In this switch a swinging lever carries the outer end of the main spring past a crank, and the spring then throws the contacts. We need that lever.

It turns 99° on a 13.9 mm stud, which leaves 38.6 mm between its collar and a retaining ring. The crank's hub, 31.2 long, turns on the same stud inside the lever. The spring is 30 mm across and also works inside. It pushes outward on a 10 mm cross pin 90 mm from the stud's axis, with up to 850 N. Its line swings 16° each way from the line between stud and cross pin.

A drive link pulls and pushes on a pin with an 8 mm tail, which is riveted over inside the lever to a head 11 mm across and 0.6 high. That pin sits on the collar side, 45 mm from the axis and 18° off the same line. If the mechanism jams, the link brings up to 47 N·m.

Greased, indoors, 8,000 operations. One per plug, 1,500 a year.

Spring and crank have to work inside the lever, so it is a fork: two cheeks joined by a web, laser-cut from 3 mm S355, bent and zinc plated. It is 38 wide outside and 32 inside. That leaves 0.6 mm of play on the stud, 0.8 for the hub and 1 mm on each side of the spring. Where the spring passes the riveted head of the link's pin, only 0.4 mm is left, and the hub's play of 0.4 mm each way can use that up. So the head must be no higher than 0.6 mm and have no sharp edge, as the spring may brush it.

The web joins the cheeks only at the outer end, 22.5 mm to one side of the centre line. There it clears the spring by about 3.4 mm at its full 16° swing. The rest stays open for the crank.

The 14 mm pivot is reamed through both cheeks in one pass after bending, so the holes line up. An ear on the collar-side cheek takes the link's pin.

A jam puts 47,000 / 90 = 522 N on the cross pin. If one 24 x 3 cheek carried it all, the bending beside the link's pin would be 522 x 47 / 288 = 85 MPa.

The part in build123d (millimetres):

```python
"""Yoke."""

from build123d import *

FRAME_T = 3
TAIL = 8
CRANK_BORE = 14
ANCHOR_D = 10
YOKE_W = 38
YOKE_WEB = 24
YOKE_PIN_R = 45
YOKE_R = 90
YOKE_PIN_ANGLE = -163
YOKE_ANGLE = -145


def polar(radius, angle):
    return Vector(radius, 0).rotate(Axis.Z, angle)


RIGHT = Rot(0, 90, 0)


def strip(points, t, radius=None):
    """Section of bent sheet about its middle line."""
    with BuildSketch() as section:
        with BuildLine():
            FilletPolyline(*points, radius=(radius or t) + t / 2)
        trace(line_width=t)
    return section.sketch


def both_sides(half):
    return [(-a, b) for a, b in reversed(half)] + half


def outline(points, radius=0, mode=Mode.ADD):
    with BuildSketch() as shape:
        Polygon(*points, align=None)
        if radius:
            fillet(shape.vertices(), radius)
    add(shape.sketch, mode=mode)


def patch(x, y, radius=0, mode=Mode.ADD):
    outline([(x[0], y[0]), (x[1], y[0]), (x[1], y[1]), (x[0], y[1])], radius, mode)


def slot(start, end, width, mode=Mode.ADD):
    SlotCenterPoint((Vector(start) + Vector(end)) / 2, end, width, mode=mode)


def pierce(d, *points):
    with Locations(*points):
        Circle(d / 2, mode=Mode.SUBTRACT)


def holes(d, places, reach=6):
    with Locations(*places):
        Cylinder(d / 2, 2 * reach, mode=Mode.SUBTRACT)


cheek, pin = (YOKE_W - FRAME_T) / 2, polar(YOKE_PIN_R, YOKE_PIN_ANGLE - YOKE_ANGLE)
with BuildPart() as yoke:
    with BuildSketch(Plane.XZ):
        add(strip(both_sides([(cheek, YOKE_WEB), (cheek, -YOKE_WEB)]), FRAME_T, 1.5 * FRAME_T))
    extrude(amount=2 * YOKE_R, both=True)
    with BuildSketch(Plane.YZ):
        patch((-12, YOKE_R + 12), (-12, 12), 10)
        patch((YOKE_R - 12, YOKE_R + 12), (0, YOKE_WEB + FRAME_T))
        pierce(CRANK_BORE, (0, 0))
        pierce(ANCHOR_D + 0.2, (YOKE_R, 0))
    extrude(amount=YOKE_W, both=True, mode=Mode.INTERSECT)
    with BuildSketch(Plane.YZ.offset(YOKE_W / 2)):  # ear for the link's pin
        slot((pin.X, 0), pin, 20)
    extrude(amount=-FRAME_T)
    holes(TAIL + 0.2, [Pos(cheek, pin.X, pin.Y) * RIGHT])

result = yoke.part
```
